This part takes the clamping load of a server heatsink from four nuts to a copper plate on the processor. Datum: heatsink centre, x lengthwise.

- Nuts press on its top around M4 studs at (±48.75, ±28.8), 333 N each.
- Below lies the copper plate, 77 x 57 mm.
- A heat spreader's pan, 71 x 57 mm with 5 mm corners, passes through the middle and reaches the plate. Its rim, 113 x 78 mm, is soldered on top, 2.5 mm above the plate.
- Carrier latches need 6 x 3 mm windows at (±30, -34.5) and (±15, 34.5).
- At each stud a nut holder grips two edges, 6.55 mm either side in x, with clips 3.6 mm wide and 1.1 mm thick.
- A 1.4 mm lock wire lies on top, 8.5 mm inboard of each stud in y. Its leg drops 2.3 mm outboard of the stud in x, swings 24 degrees and ends in a foot pointing outward. It presses down with 55 N.
- 20,000 a year.

The pan's depth sets the thickness at 2.5 mm, so strength has to come from the material. The opening is 71.4 x 57.4 mm, which leaves 2.8 mm of each end bearing on the copper plate.

From stud to bearing is at most 13 mm, so each side rail carries 333 x 13 = 4,330 N mm. Beside a latch window 7.3 mm of rail remains, and the stress is about 570 MPa. I use C45, stamped soft, then hardened to 36 HRC. Nickel plating lets it be soldered, and a bake drives out hydrogen.

The stud holes are 4.5 mm, countersunk from below to 5.5 mm so that they find the studs. Beside each stud, a 3 mm window and a recess in the end edge take the holder's clips. A notch open to that edge lets the wire's foot pass down and its leg swing, and a land beside it carries the crank.

The part in FreeCAD (millimetres):

```python
"""Frame."""

import FreeCAD as App
import Part
from FreeCAD import Vector

BASE_L, BASE_W, BASE_CHAMFER, BASE_R = 113, 78, 4, 1
FRAME_T = 2.5
STUD_X, STUD_Y, STUD_HOLE, STUD_LEAD = 97.5 / 2, 57.6 / 2, 4.5, 5.5  # LGA 4189 bolster plate
PAN_L, PAN_W, PAN_R, PAN_PLAY = 71, 57, 5, 0.2  # as deep as the frame is thick
PIPE_PITCH = 15
TALL_H = 43.5
SHORT_H = 30
TALL = [(i * PIPE_PITCH, TALL_H) for i in (-2, 0, 2)]
SHORT = [(i * PIPE_PITCH, SHORT_H) for i in (-1, 1)]
EDGE_X = BASE_L / 2 - STUD_X
CLIP_T = 1.1
CLIP_PLAY = 0.1
CLIP_X = EDGE_X - CLIP_T
NOTCH_X, NOTCH_BACK, NOTCH_FRONT, NOTCH_R, LAND_X, LAND_Y = 1.2, -9.8, -4.65, 1.7, 4.6, -7.7
RECESS_X, RECESS_Y = CLIP_X - CLIP_PLAY, 2
WINDOW_L, WINDOW_W, WINDOW_R = 3, 6.2, 1.25  # for the inner clip
CORNERS, PIN_1 = [(1, -1), (1, 1), (-1, 1), (-1, -1)], (-1, 1)  # the pin 1 corner is left square
STUDS = [(i * STUD_X, j * STUD_Y) for i, j in CORNERS]
WINDOWS = [(i * (STUD_X - RECESS_X - WINDOW_L / 2), j * STUD_Y) for i, j in CORNERS]
LATCH_L, LATCH_W, LATCH_Y = 6, 3, 34.5
LATCHES = [(x, -LATCH_Y) for x, _ in TALL if x] + [(x, LATCH_Y) for x, _ in SHORT]


def base_outline():
    x, y = EDGE_X, BASE_W / 2 - STUD_Y
    side = [(x, LAND_Y), (LAND_X, LAND_Y), (LAND_X, NOTCH_BACK), (NOTCH_X, NOTCH_BACK), (NOTCH_X, NOTCH_FRONT),
            (RECESS_X, NOTCH_FRONT), (RECESS_X, RECESS_Y), (x, RECESS_Y + x - RECESS_X)]
    outline = []
    for i, j in CORNERS:
        corner = [(x, y)] if (i, j) == PIN_1 else [(x, y - BASE_CHAMFER), (x - BASE_CHAMFER, y)]
        outline += [(i * (STUD_X + a), j * (STUD_Y + b)) for a, b in (side + corner)[::i * j]]
    return outline


def upright_edges(shape):
    return [e for e in shape.Edges if e.BoundBox.ZLength > FRAME_T / 2]


def at_notch_front(edge):
    """Whether an upright edge is the inner front corner of a notch."""
    c = edge.CenterOfMass
    return abs(abs(c.x) - STUD_X - NOTCH_X) < 0.01 and abs(abs(c.y) - STUD_Y - NOTCH_FRONT) < 0.01


def rounded_blocks(points, length, width, radius):
    """Blocks as thick as the frame, with rounded upright edges."""
    blocks = []
    for x, y in points:
        block = Part.makeBox(length, width, FRAME_T, Vector(x - length / 2, y - width / 2, 0))
        blocks.append(block.makeFillet(radius, upright_edges(block)))
    return blocks


points = [Vector(x, y, 0) for x, y in base_outline()]
base = Part.Face(Part.makePolygon(points + points[:1])).extrude(Vector(0, 0, FRAME_T))
base = base.makeFillet(BASE_R, [e for e in upright_edges(base) if not at_notch_front(e)])
base = base.makeFillet(NOTCH_R, [e for e in upright_edges(base) if at_notch_front(e)])

cuts = rounded_blocks(LATCHES, LATCH_L, LATCH_W, WINDOW_R)
cuts += rounded_blocks([(0, 0)], PAN_L + 2 * PAN_PLAY, PAN_W + 2 * PAN_PLAY, PAN_R + PAN_PLAY)
cuts += rounded_blocks(WINDOWS, WINDOW_L, WINDOW_W, WINDOW_R)
for x, y in STUDS:
    cuts.append(Part.makeCylinder(STUD_HOLE / 2, FRAME_T, Vector(x, y, 0)))
    cuts.append(Part.makeCone(STUD_LEAD / 2, STUD_HOLE / 2, (STUD_LEAD - STUD_HOLE) / 2, Vector(x, y, 0)))

frame = base
for tool in cuts:
    frame = frame.cut(tool)

result = frame
Part.show(result)
```
